We need a bearing pad for the front axle of a delivery robot. The axle is a painted steel beam, 40 mm square, which rocks 7° each way about a fore-and-aft pivot between two upright steel cheeks. With the pivot bolt tight, each cheek stands 7.2 mm from the beam.

The cheeks are 6 mm thick. At pivot height, 70 mm to either side of the pivot, each has a reamed 10 mm through hole for a pad. When one wheel hits a kerb, the beam twists between the cheeks and presses two diagonally opposite pads, one of them with up to 8.6 kN for a moment. Otherwise the beam only slides on it. There is road grit and spray, and nobody will grease it. Each robot takes four, so 120 a year.

The pad has to fill a 7.2 mm gap, slide dry against paint and take 8.6 kN. Acetal does this without grease and won't rust in its hole. It is turned from bar in one simple shape: a 24 mm head with a spigot.

The head is 7.2 mm high, so the beam has no room to gather speed before it strikes. Its rubbing face is 22 mm across inside a 1 mm chamfer. With the beam level, 8,600 N / 380 mm² is 23 MPa, which acetal bears for a short blow. The chamfer keeps the edge from scraping the paint as the beam rocks.

The spigot is 10.08 mm in the 10 mm hole, a light press fit that needs no screw. At 5 mm long it stays inside the 6 mm cheek. A 0.5 mm lead-in starts it straight.

The model, in build123d:

```python
"""Rub pad. Sits in a cheek of the saddle, and takes a kerb's blow on one wheel from the beam."""

from build123d import *

LEAD_IN = 0.5
EYE_L = 30
BUSH_FLANGE = (26, 2)
SLEEVE_L = EYE_L + 2 * BUSH_FLANGE[1] + 0.4
BEAM = 40
BEAM_EYE_L = 50
BEAM_SLEEVE_L = BEAM_EYE_L + SLEEVE_L - EYE_L
PAD_D, PAD_HOLE, PAD_SPIGOT, PAD_H = 24, 10, 5, (BEAM_SLEEVE_L - BEAM) / 2


def outline(*corners):
    """A polygon; a corner's third value is its radius."""
    area = sum(a[0] * b[1] - b[0] * a[1] for a, b in zip(corners, corners[1:] + corners[:1]))
    with BuildSketch() as sketch:
        Polygon(*[c[:2] for c in (corners if area > 0 else corners[::-1])], align=None)
        for corner in corners:
            if len(corner) > 2:
                fillet(sketch.vertices().sort_by_distance((*corner[:2], 0))[0], corner[2])
    return sketch.sketch


def turn(*corners, mode=Mode.ADD):
    """Revolves a half section (radius, z) about z."""
    revolve(Plane.XZ * outline(*corners), Axis.Z, mode=mode)


def rub_pad_profile():
    """Radius and z from the tip of the spigot to the face that rubs."""
    spigot, r = (PAD_HOLE + 0.08) / 2, PAD_D / 2
    return [(spigot - LEAD_IN, -PAD_SPIGOT), (spigot, LEAD_IN - PAD_SPIGOT), (spigot, 0), (r, 0), (r, PAD_H - 1), (r - 1, PAD_H)]


def shaft(profile):
    turn((0, profile[0][1]), *profile, (0, profile[-1][1]))


with BuildPart() as pad:
    shaft(rub_pad_profile())

result = pad.part
```
